A mobile robot's wheel turns on a fixed horizontal shaft, and this part seats that shaft under a steel beam. From the shaft's axis, the beam's underside is 18 mm up; the beam is 70 mm wide across the shaft. The shaft's end is 18 mm in diameter, with a flat 8 mm below the axis, on which a 48 × 60 mm plate presses upward with 25 kN. The plate's four M8 screws pass up into threads in the beam, 28 mm apart along the shaft and 34 mm across it. Two 6 mm dowels stand 8 mm out of the beam, 26 mm to each side of the axis. The wheel brings 490 N upward, 70 mm outboard of the pattern's middle, and 25 N m about the shaft. There is room for 38 mm inboard and 28 mm outboard of that middle. Indoors, dusty; 200 a year.

The wheel pushes the shaft upward, so I make a saddle that is open below: the load goes straight into the beam, and the shaft can be laid in from underneath. The block is 54 mm long, 66 wide and 25 high, milled from 6061 and anodised. The saddle has the shaft's 9 mm radius and leaves 9 mm of metal above it. The clamp's 25 kN over 18 × 54 mm is 26 MPa, which aluminium bears easily.

The block ends 7 mm below the axis, 1 mm short of the plate, so the plate can bear only on the flat. The screws pass through 9 mm holes and don't locate anything. That is left to the dowels: one enters a round 6.02 hole, the other a slot 7.5 long, which takes up errors in their spacing. Saddle, outline and through holes are cut in one set-up, then the seat face and slot from the other side.

The model, in build123d:

```python
"""Axle block. Saddle for a motor shaft; the origin lies on the shaft's axis."""

from build123d import *

TYRE_D = 280
AXLE_Z = TYRE_D / 2
BEAM_Z = 158
BLOCK_SIZE = (54, 66, 25)
CLAMP_SCREWS = [(x, y) for x in (-14, 14) for y in (-17, 17)]
BLOCK_DOWELS, DOWEL_SLOT = [(0, -26), (0, 26)], (7.5, 6.02, 9.5)
SHAFT_TAIL = 18
CLEAR = {3: 3.4, 4: 4.5, 5: 5.5, 6: 6.6, 8: 9}
DOWN = (Align.CENTER, Align.CENTER, Align.MAX)


def level(z):
    return Plane.XY.offset(z)


def rounded(plane, size, radius, at=(0, 0)):
    with BuildSketch(plane) as outline:
        with Locations(at):
            RectangleRounded(size[0], size[1], radius)
    return outline.sketch


def slots(plane, points, size, angle=0):
    with BuildSketch(plane) as outline:
        with Locations(*points):
            SlotOverall(*size, rotation=angle)
    return outline.sketch


def holes(plane, points, d, depth):
    """Plain holes into the face that lies in the plane."""
    with Locations(*(plane.location * Pos(*p) for p in points)):
        Cylinder(d / 2, depth, align=DOWN, mode=Mode.SUBTRACT)


def cut(sketch, depth):
    extrude(sketch, depth, both=True, mode=Mode.SUBTRACT)


top = BEAM_Z - AXLE_Z
with BuildPart() as block:
    extrude(rounded(level(top), BLOCK_SIZE, 4), -BLOCK_SIZE[2])
    cut(slots(Plane.YZ, [(0, -SHAFT_TAIL / 2)], (2 * SHAFT_TAIL, SHAFT_TAIL), 90), BLOCK_SIZE[0])
    holes(level(top), CLAMP_SCREWS, CLEAR[8], BLOCK_SIZE[2])
    holes(level(top), BLOCK_DOWELS[:1], DOWEL_SLOT[1], BLOCK_SIZE[2])
    cut(slots(level(top), BLOCK_DOWELS[1:], DOWEL_SLOT[:2], 90), DOWEL_SLOT[2])

result = block.part
```
